- The ring that fingers turn to focus a small downward-looking sight on a surveying instrument.
- Datum: the centre of the lens's pin, distances toward the eye. The pin is 2 mm thick, slides in a slot of the tube and stands out to a radius of 12 mm. It is fitted after the ring and must move 1.5 mm inward and 0.7 mm outward.
- The tube is 22 mm across, with an O-ring at -3.95 mm and an M22 x 0.75 thread from 6.5 to 11 mm. Before the thread, from 5.2 to 6.5 mm, lies a run-out groove 20.8 mm across.
- Beyond it, a fixed collar 24 mm across runs from 11 to 14.9 mm, with an O-ring at 12.1 mm.
- Four M2 set screws in the tube, at 3.7 mm and 45 degrees to the pin, must be reached with a key during adjustment.
- A rubber grip band, 29.2 mm inside when relaxed and 11.5 mm wide, goes over it.
- Rain and dust outside. 800 a year.

The ring screws along the tube's own thread and takes the pin with it in an internal groove. The full 2.2 mm of travel is 2.9 turns at 0.75 mm pitch, fine enough for focusing. The groove is 2.04 mm wide, so there is little lost motion.

A plain 22.05 mm bore guides the ring and runs over the inner O-ring. A 24.05 mm bore at the other end runs over the collar's. Both ends stay sealed as it travels.

Five 2.4 mm holes pass through the wall: one to press the pin in, four for the key. The band closes them. Its groove is 30 mm across, so it is stretched by 0.8 mm and seals; pulled off, it gives access again.

All this is round, so it is turned from 6061-T6 bar in short batches. Black anodising gives the sliding bores a harder skin. Behind the pin's groove 2.75 mm of wall remains.

The model, in FreeCAD:

```python
"""Plummet ring. Its z runs along the tube toward the eye, and the centre of the lens's pin, the brief's datum, is at z = 105.5."""

import math
import FreeCAD as App
import Part
from FreeCAD import Vector

FINE_RELIEF = 1.3                 # width of the run-out grooves of the tube's and the ring's threads
PLUMMET_D = 22
PLUMMET_TUBE_END = 116.5
PLUMMET_PIN_Z = 105.5
PLUMMET_RETICLE_Z = 109.2
PLUMMET_TRAVEL = (-1.5, 0.7)
PLUMMET_RING, PLUMMET_RING_END, PLUMMET_END, BAND = 100, 119.8, 118, (104, 115.5)
BAND_SEAT = 30
PLUMMET_COLLAR = 24
PLUMMET_RETICLE_SEAT = 110.7


def polar(r, angle):
    return r * math.cos(math.radians(angle)), r * math.sin(math.radians(angle))


def facing(point, way):
    """A place whose z points along way: out of the work, for a hole or a screw."""
    return App.Placement(Vector(*point), App.Rotation(Vector(0, 0, 1), Vector(*way)))


def half_section(*corners):
    """The face of a round piece from corners (diameter, height), each with its chamfer if it has one."""
    points = []
    for before, (d, z, *edge), after in zip(corners[-1:] + corners[:-1], corners, corners[1:] + corners[:1]):
        here = Vector(d / 2, 0, z)
        points += [here + (Vector(n[0] / 2, 0, n[1]) - here).normalize() * edge[0] for n in (before, after)] if edge else [here]
    return Part.Face(Part.makePolygon(points + points[:1]))


def radial(r, z, count=1, first=0):
    """Places round the z axis at that radius and height, each with its z outward."""
    return [facing((*polar(r, a), z), (*polar(1, a), 0)) for a in range(first, first + 360, 360 // count)]


PLUMMET_RING_THREAD = PLUMMET_RETICLE_SEAT + FINE_RELIEF - PLUMMET_TRAVEL[0] - 1      # where the ring's own thread begins
PLUMMET_RING_FLOOR = PLUMMET_TUBE_END - PLUMMET_TRAVEL[1] - 0.1      # and where it ends, clear of the fixed collar


def plummet_ring_blank():
    """Screws along the tube on a plain pilot; its groove takes the lens's pin with it."""
    pilot, half = PLUMMET_D + 0.05, FOCUS_PIN / 2 + 0.02
    groove = [(d, PLUMMET_PIN_Z + z) for d, z in ((pilot, half), (24.5, half), (24.5, -half), (pilot, -half))]
    section = half_section((pilot, PLUMMET_RING, 0.3), (26, PLUMMET_RING), (32, PLUMMET_RING + 2.5), (32, BAND[0]), (BAND_SEAT, BAND[0]), (BAND_SEAT, BAND[1]), (31, BAND[1]), (31, PLUMMET_END - 1),
                           (27, PLUMMET_RING_END), (PLUMMET_COLLAR + 0.05, PLUMMET_RING_END, 0.3), (PLUMMET_COLLAR + 0.05, PLUMMET_RING_FLOOR), (PLUMMET_D, PLUMMET_RING_FLOOR),
                           (PLUMMET_D, PLUMMET_RING_THREAD), (PLUMMET_D + 0.4, PLUMMET_RING_THREAD), (PLUMMET_D + 0.4, PLUMMET_RING_THREAD - FINE_RELIEF), (pilot, PLUMMET_RING_THREAD - FINE_RELIEF), *groove)
    return section.revolve(Vector(0, 0, 0), Vector(0, 0, 1), 360)


PLUMMET_RING_HOLES = [*radial(BAND_SEAT / 2, PLUMMET_PIN_Z), *radial(BAND_SEAT / 2, PLUMMET_RETICLE_Z, 4, 45)]      # under the band: for the pin, and for the key to the tube's set screws
FOCUS_PIN = 2

ring = plummet_ring_blank()
for place in PLUMMET_RING_HOLES:
    ring = ring.cut(Part.makeCylinder(1.2, 6, Vector(0, 0, -6)).transformed(place.toMatrix()))

result = ring
Part.show(result)
```
